Design the piece that carries the right-hand end of a hand truck's axle. It bolts flat on the outer face of a side rail 35 mm deep. Positions are given as distance behind the rail's front and height above the floor.

- Two M8 bolts at (17.5, 48.5) and (17.5, 98.5).
- Two flutes run up the rail's face, each 3.1 wide and 2.3 deep, centred 11.95 either side of the rail's middle.
- The 15.875 axle sits at (140, 127), or at (114, 102) for smaller wheels.
- A 4 x 30 pin through the axle, 7.3 mm inboard of the rail's face and leaning rearward 60° from upright, must stop the axle turning and drifting.
- The wheel's washer begins 11.6 mm outboard of the rail's face.

The wheel presses with 1.3 kN, in any direction as the truck tilts, and twice that off a kerb. Friction at the bolts is put at only 80 to 160 Nm. Wet yards; 20,000 a year.

Tilted back, the wheel's force acts 134 mm from the middle of the bolts: 1.3 × 134 = 174 Nm. Friction may not hold that, so the bracket needs a positive key. Two ribs, 2.6 wide, 2 high and 82 mm long, lie in the rail's flutes. Their 0.25 mm a side allows easy fitting and costs about 0.4° of play.

Volume and shape suit die casting in A380. A 7 mm plate widens into a boss at each axle place, 28 mm across. The bosses reach 11 mm inboard and 11.5 mm outboard of the rail's face, which gives the axle a long seat and stops just short of the wheel's washer.

Each inner boss has a slot 4.2 wide and 6 deep, at the pin's angle. It takes the pin, so the axle can neither turn nor drift outward.

Bores, slots and ribs all lie along the die's pull, with draft. The cored bores are then drilled out and reamed to 16 mm.

CAD program (FreeCAD, mm):

```python
"""Right bracket."""

import math

import FreeCAD as App
import Part
from FreeCAD import Vector

RAIL_D = 35
FLANGE = 4
MID = RAIL_D / 2
STRIP_W = 16
FLUTE_FROM, FLUTE_TO = STRIP_W / 2 + 2.4, MID - FLANGE  # near and far edges of the rail's two flutes, from the rail's middle; a plastic strip STRIP_W wide is let into the rail between them
M8_HOLE = 9
NOSE_BOLT_ZS = [48.5, 98.5]
TYRE_R = 127
AXLE_Y, AXLE_Z = 140, TYRE_R
AXLE_BORE = 16
SMALL_AXLE = (114, 102)  # second bore, for 8 inch wheels
BRACKET_T, BRACKET_DRAFT, BOSS_D, BOSS_IN, BOSS_OUT, BOSS_SLOT = 7, 2, 28, 11, 4.5, 6
KEY_W, KEY_H, KEY_L = FLUTE_TO - FLUTE_FROM - 0.5, 2, 82  # two ribs key the bracket into the rail's flutes, against the wheel's moment
AXLE_PIN_TURN = -60  # from upright: the holes lie on the neutral axis when the truck is tilted back

X = Vector(1, 0, 0)


def drafted(corners, height, draft):
    """A solid from (y, z, corner radius), anticlockwise, that stands on x = 0 and narrows along x."""
    count = len(corners)
    points = [Vector(0, y, z) for y, z, r in corners]
    normals = [(points[(i + 1) % count] - points[i]).cross(X).normalize() for i in range(count)]
    rounds = []
    for i in range(count):
        n1, n2 = normals[i - 1], normals[i]
        r = math.copysign(corners[i][2], n1.cross(n2).dot(X))  # negative in a hollow corner
        centre = points[i] - (n1 + n2) * (r / (1 + n1.dot(n2)))
        rounds.append((centre, n1, n2, r))

    # start, middle and end of each corner's arc, at the foot and at the top
    inset = abs(height) * math.tan(math.radians(draft))
    foot, top = [
        [
            tuple(centre + n * (r - d) + X * x for n in (n1, (n1 + n2).normalize(), n2))
            for centre, n1, n2, r in rounds
        ]
        for x, d in ((0, 0), (height, inset))
    ]

    faces = []
    for rim in (foot, top):
        edges = []
        for i, (start, middle, end) in enumerate(rim):
            edges.append(Part.Arc(start, middle, end).toShape())
            edges.append(Part.LineSegment(end, rim[(i + 1) % count][0]).toShape())
        faces.append(Part.Face(Part.Wire(edges)))
    for i, (centre, n1, n2, r) in enumerate(rounds):
        j = (i + 1) % count
        angle = math.copysign(math.degrees(n1.getAngle(n2)), r)
        faces += Part.LineSegment(foot[i][0], top[i][0]).toShape().revolve(centre, X, angle).Faces
        faces.append(Part.Face(Part.makePolygon([foot[i][2], foot[j][0], top[j][0], top[i][2], foot[i][2]])))
    return Part.Solid(Part.Shell(faces))


def boss(x, y, z, length):
    """A drafted boss that stands on the plane at x; a negative length points to -x."""
    top_r = BOSS_D / 2 - abs(length) * math.tan(math.radians(BRACKET_DRAFT))
    return Part.makeCone(BOSS_D / 2, top_r, abs(length), Vector(x, y, z), X * math.copysign(1, length))


def drill(body, places, d):
    """Holes right through the piece in hand."""
    return body.cut([Part.makeCylinder(d / 2, 1000, Vector(-500, y, z), X) for y, z in places])


drilled = True

low, high = NOSE_BOLT_ZS[0] - 18, NOSE_BOLT_ZS[1] + 18
bores = [(AXLE_Y, AXLE_Z), SMALL_AXLE]

bracket = drafted(
    [(1, low, 5), (42, low, 15), (AXLE_Y + 23, AXLE_Z - 24, 25), (AXLE_Y + 23, AXLE_Z + 24, 20), (50, high, 25), (1, high, 5)],
    BRACKET_T,
    BRACKET_DRAFT,
)
inner_bosses = [boss(0, y, z, -BOSS_IN) for y, z in bores]
outer_bosses = [boss(BRACKET_T, y, z, BOSS_OUT) for y, z in bores]
bracket = bracket.fuse(inner_bosses + outer_bosses)
bracket = bracket.makeFillet(
    1,
    [e for e in bracket.Edges if isinstance(e.Curve, Part.Circle) and abs(e.Curve.Radius - BOSS_D / 2) < 0.01],
)

# keys
keys = []
for side in (-1, 1):
    y, z = MID + side * (FLUTE_FROM + FLUTE_TO) / 2, (low + high) / 2
    y0, y1, z0, z1 = y - KEY_W / 2, y + KEY_W / 2, z - KEY_L / 2, z + KEY_L / 2
    keys.append(drafted([(y0, z0, 1), (y1, z0, 1), (y1, z1, 1), (y0, z1, 1)], -KEY_H, 2 * BRACKET_DRAFT))
bracket = bracket.fuse(keys)
key_box = App.BoundBox(-KEY_H - 1, 2, low + 1, 1, RAIL_D, high - 1)
bracket = bracket.makeFillet(
    0.4,
    [e for e in bracket.Edges if key_box.isInside(e.BoundBox) and e.BoundBox.XLength < 0.01],
)

# slots for the axle's pins
slot_top, slot_l = 4.2 / 2, BOSS_D + 2
slot_foot = slot_top + BOSS_SLOT * math.tan(math.radians(2 * BRACKET_DRAFT))
profile = Part.makePolygon([
    Vector(BOSS_SLOT - BOSS_IN, -slot_top, -slot_l / 2),
    Vector(BOSS_SLOT - BOSS_IN, slot_top, -slot_l / 2),
    Vector(-BOSS_IN, slot_foot, -slot_l / 2),
    Vector(-BOSS_IN, -slot_foot, -slot_l / 2),
    Vector(BOSS_SLOT - BOSS_IN, -slot_top, -slot_l / 2),
])
slot = Part.Face(profile).extrude(Vector(0, 0, slot_l)).rotated(Vector(0, 0, 0), X, AXLE_PIN_TURN)
for y, z in bores:
    bracket = bracket.cut(slot.translated(Vector(0, y, z)))

if drilled:
    bracket = drill(bracket, bores, AXLE_BORE)
    bracket = drill(bracket, [(MID, z) for z in NOSE_BOLT_ZS], M8_HOLE)

result = bracket
Part.show(result)
```
